- Top plate of a rover's body. It carries deck panels, mast and 5 kg of instruments, and must be light.
- Body outline: x from -380 to 170, 270 mm wide, corners cut by 75 x 75. The mast's axis is the datum.
- Mast: six M5 screws on a 64 mm circle, 52 mm bore. A channel underneath takes its bending.
- Side walls: eight M4 screws at y = ±120.5, x = -271, -179, -87 and 5.
- The rear panel covers all behind x = -76 and both flanks, outside lines from (-76, 0) to (203, ±177). The front panel lies between those lines from x = 48. Elsewhere the plate is the body's only cover against dust.
- The panels' own M4 screws need threads at (-367, 0 and ±60) and (157, ±38).
- Stop button, 22 mm, at (6, 88); mast cables behind the mast; solar lead at (18, -48); aerial at (-48, 56), with a 6 mm hole for its cable there and two M4 screws from below into its base, at (-69, 56) and (-60, 56).
- Two a year.

Dust and mass pull against each other here. A full 4 mm plate would weigh about 1.5 kg. Four windows take out about half of that, and each lies wholly under one panel. Round the mast, where no panel lies, the plate stays closed except for the mast's bore and screws and the sealed cable holes.

Most of the strips left by the windows run where the screws are: along both side walls, across the ends and round the mast. The one at x = -218, 20 mm wide, holds no screw; it ties the two side strips together. Window corners are rounded to 8 mm.

All features go straight through, so the plate is laser-cut from 6061 in one pass and stays flat. The five panel screws get 5.4 mm holes for clinch nuts, since nobody can hold a nut under the finished deck. The mast's cable hole is 18 mm, at x = -53, and the solar lead's is 12 mm. Both take rubber grommets. These are wider than their cables, so polyurethane sealant is poured in once the cables are through. The aerial's 6 mm hole, under the rear panel, takes a grommet too.

CAD program (build123d, mm):

```python
"""Top frame."""

from math import cos, radians, sin
from build123d import *

CLEAR = {3: 3.4, 4: 4.5, 5: 5.5, 6: 6.6}  # ISO 273, medium
CLINCH_HOLE = 5.4
BODY_REAR = -380
BODY_FRONT = 170
BODY_HALF = 135
CORNER = 75
WALL_T = 1.5
FRAME_T = 4
LIP_SCREW, FORE_SCREW_Y, REAR_SCREW_PITCH = 13, 38, 60
DECK_SCREWS_X = [-271 + 92 * k for k in range(4)]
GROMMET_HOLE = 12
AERIAL_GROMMET_HOLE = 6
FRAME_GROMMET, FRAME_GROMMET_HOLE, SOLAR_GROMMET = (-53, 0), 18, (18, -48)
FRAME_WINDOWS = [[(-354, -50), (-296, -108), (-228, -108), (-228, 108), (-296, 108), (-354, 50)], [(-208, -108), (-76, -108), (-76, 108), (-208, 108)],
                 [(-56, -108), (50, -108), (50, -90), (12, -66), (-56, -66)], [(58, -74), (96, -98), (144, -50), (144, 50), (96, 98), (58, 74)]]
STOP_BUTTON = (6, 88)
MAST_CIRCLE = 64
MAST_BORE = 52
AERIAL_AT = (-48, 56)
AERIAL_SCREWS = [(-21, 0), (-12, 0)]
DOWN = (Align.CENTER, Align.CENTER, Align.MAX)


def ring_of(diameter, count, start=0):
    return [polar(diameter / 2, start + k * 360 / count) for k in range(count)]


def polar(radius, angle):
    return radius * cos(radians(angle)), radius * sin(radians(angle))


MAST_SCREWS = ring_of(MAST_CIRCLE, 6, 30)
SIDE_Y = BODY_HALF - WALL_T
AERIAL_HOLES = [(AERIAL_AT[0] + x, AERIAL_AT[1] + y) for x, y in AERIAL_SCREWS]
REAR_SCREWS, FORE_SCREWS = [(BODY_REAR + LIP_SCREW, k * REAR_SCREW_PITCH) for k in (-1, 0, 1)], [(BODY_FRONT - LIP_SCREW, side * FORE_SCREW_Y) for side in (-1, 1)]
DECK_SCREWS = [(x, side * (SIDE_Y - LIP_SCREW)) for x in DECK_SCREWS_X for side in (-1, 1)]
OCTAGON = [(BODY_FRONT, BODY_HALF - CORNER), (BODY_FRONT - CORNER, BODY_HALF), (BODY_REAR + CORNER, BODY_HALF), (BODY_REAR, BODY_HALF - CORNER)]
OCTAGON = [(x, y, 4) for x, y in OCTAGON] + [(x, -y, 4) for x, y in OCTAGON[::-1]]


def level(z):
    return Plane.XY.offset(z)


def outline(points, corner=fillet):
    """A polygon; a third number rounds or chamfers that corner."""
    turn = sum(a[0] * b[1] - a[1] * b[0] for a, b in zip(points, points[1:] + points[:1]))
    with BuildSketch() as sketch:
        Polygon(*[p[:2] for p in (points if turn > 0 else points[::-1])], align=None)
        for x, y, size in (p for p in points if len(p) == 3):
            corner(sketch.vertices().sort_by_distance((x, y, 0))[0], size)
    return sketch.sketch


def prism(points, length, plane=Plane.XY, mode=Mode.ADD):
    extrude(plane * outline(points), length, dir=plane.z_dir, mode=mode)


def drilled(plane, points, diameter, depth):
    with Locations(*[plane.location * Pos(*p) for p in points]):
        Cylinder(diameter / 2, depth, align=DOWN, mode=Mode.SUBTRACT)


top = level(FRAME_T)
with BuildPart() as part:
    prism(OCTAGON, FRAME_T)
    for window in FRAME_WINDOWS:
        prism([(x, y, 8) for x, y in window], FRAME_T, mode=Mode.SUBTRACT)
    drilled(top, DECK_SCREWS, CLEAR[4], FRAME_T)
    drilled(top, REAR_SCREWS + FORE_SCREWS, CLINCH_HOLE, FRAME_T)
    drilled(top, [STOP_BUTTON], 22.3, FRAME_T)
    drilled(top, MAST_SCREWS, CLEAR[5], FRAME_T)
    drilled(top, [(0, 0)], MAST_BORE, FRAME_T)
    drilled(top, [FRAME_GROMMET], FRAME_GROMMET_HOLE, FRAME_T)
    drilled(top, [SOLAR_GROMMET], GROMMET_HOLE, FRAME_T)
    drilled(top, AERIAL_HOLES, CLEAR[4], FRAME_T)
    drilled(top, [AERIAL_AT], AERIAL_GROMMET_HOLE, FRAME_T)

result = part.part
```
